Grip is what we need here: a robotic mower of 9.8 kg climbs wet lawns of 40% on two wheels, and this is the part that touches the grass.

The wheel's core is glass-filled polypropylene. From the wheel's middle plane, with z outward, its rim runs from radius 88.2 mm at z -20 to 88.7 mm at z 18 and there steps in to radius 86 mm. The axle lies 101 mm above the ground. The body's nearest wall is 23 mm inward of the middle plane.

Peak drive torque is 8 N m per wheel. The tread must not creep round or off the rim, and it should roll evenly on paving as well. Make 40,000 a year.

At 8 N m the tread pushes with 8 / 0.101 = 79 N. A thermoplastic elastomer moulded straight onto the polypropylene rim bonds to it all round, so no glue or separate tyre is needed. At the outer edge it wraps 2 mm over the rim's step, which keeps it from creeping inward.

The band is about 5 mm thick, and lugs 7.5 mm high reach radius 101 mm to dig into grass. They taper from 8.5 mm at the root to 2.5 mm at the tip. If one lug takes the whole push, its root of 8.5 x 18 mm sees about 0.5 MPa of shear.

There are two rows of 16 lugs, offset by half a pitch. A lug thus lands every 20 mm of travel instead of every 40, which evens out the roll on paving. Each row narrows away from the middle plane, so the mould opens along the axle, one half to each side.

CAD program (build123d, mm):

```python
"""Tread."""

from build123d import *

DRAFT = 1.5
WHEEL_R = 101
TREAD_W = 40
RIM_R, TREAD_R = 86, 93.5
LUGS, LUG_BASE, LUG_TIP, LUG_PHASE = 16, 8.5, 2.5, 3
FACE_EDGE_Z = 21


def slab(corners, z0, z1, r=0, draft=DRAFT, grow=0, on=Plane.XY):
    """A drafted block with round corners: full size at z0, narrower toward z1."""
    way = 1 if z1 > z0 else -1
    points = [(x, way * y) for x, y in corners]
    clockwise = sum(a[0] * b[1] - b[0] * a[1] for a, b in zip(points, points[1:] + points[:1])) < 0
    with BuildPart() as block:
        with BuildSketch() as base:
            with BuildLine():
                Polyline(points[::-1] if clockwise else points, close=True)
            make_face()
            if grow:
                offset(amount=grow, kind=Kind.INTERSECTION)
            if r:
                fillet(base.vertices(), max(r + grow, 1))
        extrude(amount=abs(z1 - z0), taper=draft)
    return on.location * Pos(0, 0, z0) * Rot(90 - 90 * way, 0, 0) * block.part


def turned(profile, arc=360, start=0):
    """A body of revolution about z from (radius, z) points."""
    with BuildPart() as body:
        with BuildSketch(Plane.XZ):
            with BuildLine():
                Polyline(profile, close=True)
            make_face()
        revolve(axis=Axis.Z, revolution_arc=arc)
    return Rot(0, 0, start) * body.part


CORE_R = RIM_R + 2.5  # under the tread


def core_rim():
    """The wheel core's outer contour, which the tread is moulded on."""
    half = TREAD_W / 2
    return [(CORE_R - 0.3, -half), (CORE_R + 0.2, half - 2), (RIM_R, half - 2), (RIM_R - 0.1, FACE_EDGE_Z)]


half = TREAD_W / 2
with BuildPart() as tread:
    add(turned([*core_rim()[:3], (RIM_R - 0.06, half), (TREAD_R - 2.4, half), (TREAD_R - 0.4, half - 2), (TREAD_R, 0), (TREAD_R - 0.4, -half)]))
    lug = [(TREAD_R - 2.6, -LUG_BASE / 2 - 1), (WHEEL_R, -LUG_TIP / 2), (WHEEL_R, LUG_TIP / 2), (TREAD_R - 2.6, LUG_BASE / 2 + 1)]
    for row, phase in ((1, LUG_PHASE), (-1, LUG_PHASE + 180 / LUGS)):
        one = slab(lug, 0, row * (half - 2.2), draft=0.6)
        add([Rot(0, 0, phase + i * 360 / LUGS) * one for i in range(LUGS)])

result = tread.part
```
